Design the block that carries two leg joints on the base of a vibration table; thirty are needed a year.

Datum: the point on the base midway below the two joints' balls, y toward the machine's centre, z up. The ball centres lie at x ±168, y 0, z 207. Each joint housing is 250 mm across and sits 60 mm below its ball, square to a leg that points along (±0.385, 0.400, 0.832). It has twelve M12 screws on a 222 mm circle and a coned pilot, 80 mm across and 6 mm high. Its grease port faces the other housing, midway between two of the screws.

The base has two locating pins of 16 mm, a round one at y -90 and a diamond pin at y 90, standing up to 23 mm high. A grease bridge with two M6 screws at x ±10 sits between the housings, on a plane through y -1.3, z 204.3 that faces 25.7° from upright toward +y.

Each leg pushes and pulls with 64 kN. Keep within x ±280 from y -165 to 0, narrowing to ±165 at y 120. Indoors, some oil.

The block's work is to hold two slanted faces in exact places, so I mill it from one squared piece, with the slopes cut on an angle plate. Aluminium 7075 keeps it near 57 kg; steel would weigh 2.8 times as much. It is hard anodised against oil and handling, with the reamed holes and the threads plugged, since the coat would tighten them.

The foot is 536 mm wide and narrows to 304 mm toward the machine's centre, inside the room given. The two seats meet in a ridge, which is cut down 8 mm to a land about 38 mm wide for the grease bridge.

Eight M20 screws hold it, four under each housing, so they need no flange outside the seats. Their heads sit in 38 mm counterbores with 40 mm of metal below. At 120 kN each they clamp with 960 kN, against a lift that can't exceed 128 kN from both legs. Hardened washers spread each head's load to about 170 MPa.

The M12 threads are 26 mm deep, over twice their diameter, because they are cut in aluminium.

CAD program (build123d, mm):

```python
"""Lower block."""

import math
from typing import NamedTuple
from build123d import *

LOW_R, LOW_S, LOW_Z = 1060, 168, 262
UP_R, UP_S = 845, 150
LEG = 1270  # ball to ball, retracted
LEAD = 0.5
BREAK = 0.4
SHARP = 50  # an edge is broken where its faces turn by more degrees than this
BASE_T = 55
LOW_BLOCK = [(268, 1210), (268, 1056), (152, 945)]
LOW_BLOCK_H, PLINTH_H, GABLE_LEAN = 270, 150, 5
BLOCK_BOLT, BLOCK_GRIP, DOWEL_Y = (74, 92), 40, 90  # the bolts lie under the housings
DOWEL_D = 16
WASHER = (21, 37, 3)  # ISO 7089 M20, 300 HV
HOUSING_H = 60
HOUSING_PCD = 222
HOUSING_SCREWS = 12
PILOT_D, PILOT_H = 80, 6  # a cone, so that the table can be lowered onto six slanted joints
BRIDGE_H = 38
BRIDGE_LAND = 8
BRIDGE_BOLT = 10
COARSE = {3: 0.5, 4: 0.7, 5: 0.8, 6: 1, 8: 1.25, 10: 1.5, 12: 1.75, 16: 2, 20: 2.5, 24: 3}
CLEARANCE = {4: 4.5, 6: 6.6, 8: 9, 10: 11, 12: 13.5, 16: 17.5, 20: 22}
COUNTERBORE = {10: 18, 12: 20, 16: 26, 20: 33}
PORTS = {14: (15.8, 2.4, 25), 18: (19.8, 2.4, 34), 27: (29.4, 3.1, 40), 33: (35.4, 3.1, 49), 42: (44.4, 3.1, 60)}  # ISO 6149-1: cone across and deep, spot face
PORT_CONE, PORT_SPOT = 15, 1
DRILL_POINT = 0.3  # of the diameter
X, Y, Z = Vector(1, 0, 0), Vector(0, 1, 0), Vector(0, 0, 1)


def turned(point, angle):
    return Vector(point).rotate(Axis.Z, angle)


def lower_ball(side):
    return Vector(side * LOW_S, -LOW_R, LOW_Z)


def leg_way(side, length):
    """The direction of a front leg when all six have this length."""
    run = turned((-side * UP_S, -UP_R, LOW_Z), 60 * side) - lower_ball(side)
    return (run + Z * math.sqrt(length**2 - run.length**2)).normalized()


def lower_socket(side):
    """A lower housing's grease way, along x, faces its neighbour's."""
    up = leg_way(side, LEG)
    return facing(lower_ball(side), up, (up * up.X - X) * side)


def point(place, x=0, y=0, z=0):
    return (place * Pos(x, y, z)).position


def facing(at, out, x_dir=None):
    return Plane(at, x_dir=x_dir, z_dir=out).location


def bolt_circle(d, count, z, start=0.5):
    return [turned((d / 2, 0, z), 360 * (k + start) / count) for k in range(count)]


def four(wide, long):
    return [(a * wide / 2, b * long / 2) for a in (-1, 1) for b in (-1, 1)]


class Drilling(NamedTuple):
    """A drilled hole; depth is that of the full diameter, and lead the chamfer of its mouth."""

    at: Vector
    along: Vector
    d: float
    depth: float
    tap: float = 0
    pitch: float = 0
    tap_depth: float = 0
    spot_d: float = 0
    spot_depth: float = 0
    reamed: bool = False
    lead: float = 0
    coned: bool = False
    tip: float = DRILL_POINT


def plain(at, along, d, depth, **more):
    return Drilling(Vector(at), Vector(along), d, depth, **more)


def tapped(at, along, m, length, pitch=None, depth=None, **more):
    pitch = pitch or COARSE[m]
    return plain(at, along, m - pitch, depth or length + 3 * pitch, tap=m, pitch=pitch, tap_depth=length, **more)


def port_mouth(m):
    """Spot face, O-ring cone and chamfer of an ISO 6149-1 port, as (radius, depth)."""
    cone, deep, spot = PORTS[m]
    foot = cone / 2 - deep * math.tan(math.radians(PORT_CONE))
    return [*land(spot, 0, PORT_SPOT, -BREAK), (cone / 2, PORT_SPOT), (foot, PORT_SPOT + deep), (m / 2, PORT_SPOT + deep + foot - m / 2)]


def sunk(at, along, m, depth, sink=None, **more):
    return plain(at, along, CLEARANCE[m], depth, spot_d=COUNTERBORE[m], spot_depth=sink or m + 1, **more)


def outline(points, plane=Plane.XY):
    """A closed sketch through the points; a third number makes the way to that point an arc of this radius."""
    with BuildSketch(plane) as sketch:
        with BuildLine():
            for a, b in zip(points, [*points[1:], points[0]]):
                if len(b) == 3:
                    RadiusArc(a[:2], b[:2], b[2])
                else:
                    Line(a[:2], b)
        make_face()
    return sketch.sketch


def land(d, z0, z1, low=0, high=0):
    """A diameter from z0 to z1, chamfered at its low and high end; a bore's chamfers are negative."""
    start = [(d / 2 - low, z0), (d / 2, z0 + abs(low))] if low else [(d / 2, z0)]
    return start + ([(d / 2, z1 - abs(high)), (d / 2 - high, z1)] if high else [(d / 2, z1)])


def drill(holes):
    cutters = []
    for h in holes:
        mouth, deep = h.tap or h.spot_d, h.tap_depth or h.spot_depth
        wall = land(mouth, 0, deep, -h.lead) + land(h.d, deep, h.depth) if mouth else land(h.d, 0, h.depth, -h.lead)
        if h.coned:
            wall = port_mouth(h.tap) + wall[1:]
        section = outline([(0, 0), *wall, (0, h.depth + h.tip * h.d)], Plane.XZ).face()
        cutters.append(facing(h.at, h.along) * Solid.revolve(section, 360, Axis.Z))
    add(cutters, mode=Mode.SUBTRACT)


def sharp_edges(solid):
    """The sharp edges of a flat-sided solid, each with the normals of its two faces."""
    edges = [(edge, *[face.normal_at() for face in solid.faces() if edge in face.edges()]) for edge in solid.edges()]
    return [(edge, a, b) for edge, a, b in edges if a.get_angle(b) > SHARP]


SPLAY = math.asin(leg_way(1, LEG).X)
RIDGE = (leg_way(1, LEG) + leg_way(-1, LEG)).normalized()
BRIDGE_AT = facing(lower_ball(0) + RIDGE * ((LOW_S * math.sin(SPLAY) - HOUSING_H) / math.cos(SPLAY) - BRIDGE_LAND), X.cross(RIDGE), X)
BRIDGE_BOLTS = [plain((s * BRIDGE_BOLT, BRIDGE_H, 0), -Y, CLEARANCE[6], BRIDGE_H) for s in (1, -1)]
LOW_BLOCK_AT = Pos(0, -LOW_R, BASE_T)
LOW_SEATS = [Plane(LOW_BLOCK_AT.inverse() * lower_socket(s)).offset(-HOUSING_H) for s in (1, -1)]
GABLE = Plane((0, LOW_R - LOW_BLOCK[0][1], PLINTH_H), z_dir=(-Y).rotate(Axis.X, -GABLE_LEAN))
LAND = Plane(point(LOW_BLOCK_AT.inverse() * BRIDGE_AT), z_dir=RIDGE)
BRIDGE_TAPS = [tapped(LAND.origin + X * h.at.X, -RIDGE, 6, 15) for h in BRIDGE_BOLTS]
DOWELS = [Vector(0, s * DOWEL_Y, 0) for s in (-1, 1)]  # the round dowel locates a block, and the diamond pin clocks it
BLOCK_DOWELS = [plain(p, Z, DOWEL_D, 23, reamed=True, lead=LEAD) for p in DOWELS]


def block_plan(half, radius):
    return [(x, radius - r) for x, r in half] + [(-x, radius - r) for x, r in half[::-1]]


def block_bolts(seats, height):
    spots = []
    for seat in seats:
        downhill = Vector(seat.z_dir.X, seat.z_dir.Y).normalized()
        spots += [Vector(seat.origin.X, seat.origin.Y, height) + downhill * a + Z.cross(downhill) * b for a, b in four(*BLOCK_BOLT)]
    return [sunk(p, -Z, 20, height, height - BLOCK_GRIP)._replace(spot_d=WASHER[1] + 1) for p in spots]


def seat_taps(seat):
    return [tapped(seat.from_local_coords(p), -seat.z_dir, 12, 26) for p in bolt_circle(HOUSING_PCD, HOUSING_SCREWS, 0)]


LOW_BOLTS = block_bolts(LOW_SEATS, LOW_BLOCK_H)


def block_body(plan, height, slopes):
    with BuildPart() as body:
        extrude(outline(plan), height, dir=Z)
        for face in slopes:
            split(bisect_by=face, keep=Keep.BOTTOM)
    return body.part


plan = block_plan(LOW_BLOCK, LOW_R)
height = LOW_BLOCK_H
seats = LOW_SEATS
bevels = [GABLE, LAND]
bolts = LOW_BOLTS + BRIDGE_TAPS

with BuildPart() as block:
    add(block_body(plan, height, seats + bevels))
    chamfer([edge for edge, *_ in sharp_edges(block.part)], BREAK)
    for seat in seats:
        socket = [(0, -PILOT_H - 2), *land(PILOT_D - 2 * PILOT_H, -PILOT_H - 2, 0, high=-PILOT_H), (0, 0)]
        revolve(seat * outline(socket, Plane.XZ), Axis(seat.origin, seat.z_dir), mode=Mode.SUBTRACT)
        drill(seat_taps(seat))
    drill(bolts + BLOCK_DOWELS)

result = block.part
```
